This small lever passes a geared hip's torque to the leg of a toy footballer. Each player has two and we build 200,000 players, so 400,000 a year.

Datum: the hip axis and the shoulder of the driving hub, outward positive. Beyond its shoulder the hub is 6 mm across with two upright flats 4.6 mm apart, and 2.15 mm long. The thigh starts at 2.3 mm. Its 1.2 mm inner wall has a slot from 4.4 to 8 mm below the axis, free to 4.2 mm out. The slot's front edge lies 1.74 mm ahead of the axis. At the back the slot is open, and from 4.3 mm behind the axis the opening runs up past the hub and over it to the top of the thigh. Above the hub its front edge lies 1.5 mm ahead of the axis. The wall left round the hub has its rear corners rounded by 4 mm, so they stay within 4.5 mm of the axis.

The lever must enter the slot, turn idle for 4 degrees and then push that edge forward with up to 39 mN m. When the hub turns the other way, by up to 84 degrees, it must leave the leg alone. It should also cover the open slot from the side as far as it can. The body leaves 9.6 mm above the axis, and a case wall lies 0.5 mm behind the shoulder.

A one-way push needs only a pin that bears on one edge. The lever is a disc, 2 mm thick, with a round dog, moulded in acetal because it rubs on the thigh at every kick.

The dog sits 6.3 mm below the axis, near the middle of the slot, and sees 39/6.3 = 6.2 N. At 2.6 mm across it meets the edge after asin((1.74 - 1.3)/6.3) = 4 degrees. Turning back, it sweeps from 5 to 7.6 mm from the axis, clear of the wall round the hub and of the slot's lower edge. It is 1.9 mm long, so it passes right through the 1.2 mm wall. If the force acted 1.5 mm up the dog, the bending stress would be 6.2 x 1.5/1.73 = 5.4 MPa.

The hole has two flats with 0.12 mm of clearance, so the lever pushes on by hand and can sit only two ways round. Only the way with the dog down works: upside down the dog also finds the thigh's opening, above the hub. Turned to kick, it then swings away behind and the leg stays down. Turned the other way, it meets the opening's front edge after asin((1.5 - 1.3)/6.3) = 1.8 degrees, presses the leg against its rest and jams the hub, and as one motor drives both hips, the other leg can't kick either. So the dog is set downward before the leg goes on, and a trial kick with each leg shows up a fault: if neither leg lifts, both levers are looked at. Between hole and dog 1.9 mm of material remains.

A radius of 9 mm covers most of the slot and stays 0.6 mm below the body. The gate is on the face toward the case, away from the thigh.

CAD program (build123d, mm):

```python
"""Kick lever. A disc with the dog that pushes the thigh; the dog lies on -y."""

import math
from build123d import *

DRAFT = 1.0
RIB_DRAFT = 0.6


def rect(u0, u1, v0, v1, radius=0):
    return [(u0, v0, radius), (u1, v0, radius), (u1, v1, radius), (u0, v1, radius)]


HIP_HUB_D = 6
HIP_HUB_FLATS = 4.6
LEVER_R, LEVER_X, DOG_R, DOG_D, DOG_L = 9, (12, 14), 6.3, 2.6, 1.9


def spot(axis, level, u, v):
    return Vector(*{"x": (level, u, v), "y": (u, level, v), "z": (u, v, level)}[axis])


def sketch(axis, level, corners, inset=0):
    """Start, middle, end and centre of each corner of an outline that is moved inward by inset."""
    flat = [Vector(c[0], c[1]) for c in corners]
    way = math.copysign(1, sum(a.cross(b).Z for a, b in zip(flat, flat[1:] + flat[:1])))
    arcs = []
    for k, (point, corner) in enumerate(zip(flat, corners)):
        a, b = (point - flat[k - 1]).normalized(), (flat[(k + 1) % len(flat)] - point).normalized()
        left = [Vector(-t.Y, t.X) for t in (a, b)]
        point += (left[0] + left[1]) * (way * inset / (1 + a.dot(b)))
        turn = math.atan2(a.cross(b).Z, a.dot(b))
        hand = math.copysign(1, turn)
        radius = max(corner[2] - inset * way * hand, 0.2) if len(corner) > 2 and corner[2] else 0
        reach = radius * math.tan(abs(turn) / 2)
        centre = point - a * reach + left[0] * (radius * hand)
        middle = centre + (point - centre).normalized() * radius if radius else point
        arcs.append([spot(axis, level, p.X, p.Y) for p in (point - a * reach, middle, point + b * reach, centre)])
    return arcs


def skin(a, b):
    """The ruled face between two lines or arcs: a plane or a cone where it can be one."""
    if a.geom_type == GeomType.LINE:
        if abs((a % 0).cross(b @ 0 - a @ 0).normalized().dot(b @ 1 - a @ 0)) < 1e-7:
            return Face(Wire.make_polygon([a @ 0, a @ 1, b @ 1, b @ 0]))
    elif (a.arc_center - b.arc_center).cross(a.normal()).length < 1e-7 and (a % 0 - b % 0).length + (a % 1 - b % 1).length < 1e-7:
        return Face.revolve(Edge.make_line(a @ 0, b @ 0), math.degrees(a.length / a.radius), Axis(a.arc_center, (a @ 0 - a.arc_center).cross(a % 0)))
    return Face.make_surface_from_curves(a, b)


def lofted(axis, *sections):
    """A ruled loft through sections (level, outline) or (level, outline, inset)."""
    rings = []
    for section in sections:
        arcs, edges = sketch(axis, *section), []
        for (start, middle, end, _), following in zip(arcs, arcs[1:] + arcs[:1]):
            if (end - start).length > 1e-6:
                edges.append(Edge.make_three_point_arc(start, middle, end))
            edges.append(Edge.make_line(end, following[0]))
        rings.append(edges)
    sides = [skin(a, b) for low, high in zip(rings, rings[1:]) for a, b in zip(low, high)]
    return Solid(Shell([Face(Wire(rings[0])), *sides, Face(Wire(rings[-1]))])).fix()


def lean(depth, draft=DRAFT):
    return abs(depth) * math.tan(math.radians(draft))


def extruded(axis, corners, start, end, draft=DRAFT, inset=0, bevel=0):
    """An outline drawn from start to end, narrowing by the draft, with a bevel round its far end."""
    far = inset + lean(end - start, draft)
    steps = [(end - math.copysign(bevel, end - start), far), (end, far + bevel)] if bevel else [(end, far)]
    return lofted(axis, (start, corners, inset), *((level, corners, by) for level, by in steps))


def revolved(axis, at, profile):
    """A solid of revolution through (diameter, level) points; a third number rounds that corner."""
    corners = [*([(0, profile[0][1])] if profile[0][0] else []), *((p[0] / 2, *p[1:]) for p in profile), *([(0, profile[-1][1])] if profile[-1][0] else [])]
    arcs = [[spot(axis, p.Y, at[0] + p.X, at[1]) for p in arc] for arc in sketch("z", 0, corners)]
    edges = [Edge.make_three_point_arc(*arc[:3]) for arc in arcs if (arc[2] - arc[0]).length > 1e-6]
    edges += [Edge.make_line(a[2], b[0]) for a, b in zip(arcs, arcs[1:] + arcs[:1])]
    return Solid.revolve(Face(Wire(edges)), 360, Axis(spot(axis, 0, *at), spot(axis, 1, 0, 0)))


def post(axis, at, d, tip, root, draft=RIB_DRAFT, chamfer=0):
    """A boss or a core pin that is d across at its tip and widens toward its root."""
    nose = [(d - 2 * chamfer, tip), (d, tip + math.copysign(chamfer, root - tip))] if chamfer else [(d, tip)]
    return revolved(axis, at, [*nose, (d + 2 * lean(root - tip, draft), root)])


def cut(*tools):
    add(list(tools), mode=Mode.SUBTRACT)


def two_flats(axis, at, d, flats, start, end, upright=True, draft=0):
    """A round section with two flats: a motor can or a keyed hub."""
    w, h = (flats / 2, d) if upright else (d, flats / 2)
    return post(axis, at, d, start, end, draft) & extruded(axis, rect(at[0] - w, at[0] + w, at[1] - h, at[1] + h), start, end, -draft)


thick = LEVER_X[1] - LEVER_X[0]
with BuildPart() as lever:
    add(post("z", (0, 0), 2 * LEVER_R, thick, 0, chamfer=0.3))
    add(post("z", (0, -DOG_R), DOG_D, thick + DOG_L, thick, 0, 0.3))
    cut(two_flats("z", (0, 0), HIP_HUB_D + 0.15, HIP_HUB_FLATS + 0.12, 0, thick))

result = lever.part
```
